- Carries a 50 W servo motor on the side of a robot's forearm and lets its toothed belt be tensioned.
- Datum: the motor's axis at the forearm's side face; x toward the driven pulley, z up, in mm.
- Motor: 40 mm square, 0.55 kg, pilot 30 across and 2.5 high, two M4 screws at opposite corners on a 46 circle. It hangs inward through a window 72 high, whose edge toward the driven pulley is 20.9 from the axis beside the motor. Behind that edge, the soft rim of a hole plug reaches to 21.5 from the axis.
- The forearm has M4 threads at (-6, 42) and (-6, -42).
- The belt runs 9 mm outside the side face; its pulley starts 4.5 mm outside it.
- The belt pulls with up to 70 N. The motor must move 2 mm each way along x.
- A cover leaves 50 above and below the axis. Keep 6 mm away from its screw posts at (21.5, 48) and (21.5, -48).
- The space is dry, under the cover.
- Number needed: 1,500 a year.

The pulley leaves 4.5 mm outside the forearm's face, so a flat plate 4 mm thick fits with 0.5 mm to spare. In DC01 steel that thickness also holds nearly six turns of an M4 thread. The motor's screws are therefore driven from the motor's side into the plate, and no nuts stand in the belt's way.

Two slots, 4.5 by 8.5 mm, lie along the belt's direction over the forearm's threads and allow 2 mm each way. With the brief's window and hole plug, though, the motor has only 0.9 mm toward the driven pulley before it meets the window's edge, and 1.5 mm before it meets the plug's rim. The forearm's designer is therefore asked to move that edge 2 mm toward the driven pulley, and to have the plug's rim cut 1 mm shorter. The motor then has 0.9 + 2 = 2.9 mm to the edge and 1.5 + 1 = 2.5 mm to the rim, and the plate's slots already suit.

The belt's pull acts 9 mm off the face, 70 x 0.009 = 0.63 N m, and tips the plate about the line through its two screws. The plate presses on the forearm at least 15 mm ahead of that line, so the screws share 0.63 / 0.015 = 42 N, which they clamp easily.

The plate is 96 mm high, to reach past the window to both threads, and 46 mm wide. On the side toward the driven pulley its corners are cut at a slant, which keeps it clear of the cover's screw posts. A 30.3 mm hole centres the motor.

Laser cutting makes outline, hole and slots at once. The two threads follow in a drill jig, and zinc keeps off rust.

The model, in CadQuery:

```python
"""J5 motor plate. The motor's axis is at x = 156.5; y is the brief's z, and z runs outward from the forearm's side face."""

import cadquery as cq

FORE_L = 290

CLEAR = {3: 3.4, 4: 4.5, 5: 5.5, 6: 6.6, 8: 9, 10: 11}

MOTOR_50 = {"pilot": 30, "pcd": 46, "screw": 4}

J5_CENTRES = 133.5
J5_PLATE_T = 4
J5_MOTOR_X = FORE_L - J5_CENTRES
J5_PLATE_SCREWS = [(J5_MOTOR_X - 6, z) for z in (-42, 42)]

x = J5_MOTOR_X
outline = [(x - 23, -26), (x - 15, -48), (x + 3, -48), (x + 23, -23), (x + 23, 23), (x + 3, 48), (x - 15, 48), (x - 23, 26)]

part = cq.Workplane("XY").polyline(outline).close().extrude(J5_PLATE_T).edges("|Z").fillet(4)

# motor pilot
part = part.cut(
    cq.Workplane("XY", origin=(J5_MOTOR_X, 0, 0)).circle((MOTOR_50["pilot"] + 0.3) / 2).extrude(J5_PLATE_T)
)

# plate screws
part = part.cut(
    cq.Workplane("XY").pushPoints(J5_PLATE_SCREWS).slot2D(8.5, CLEAR[4]).extrude(J5_PLATE_T)
)

# motor screws: the smallest frame has two holes, on a diagonal
part = part.cut(
    cq.Workplane("XY", origin=(J5_MOTOR_X, 0, 0))
    .polarArray(MOTOR_50["pcd"] / 2, 135, 360, 2)
    .circle(MOTOR_50["screw"] / 2)
    .extrude(J5_PLATE_T)
)

result = part
```
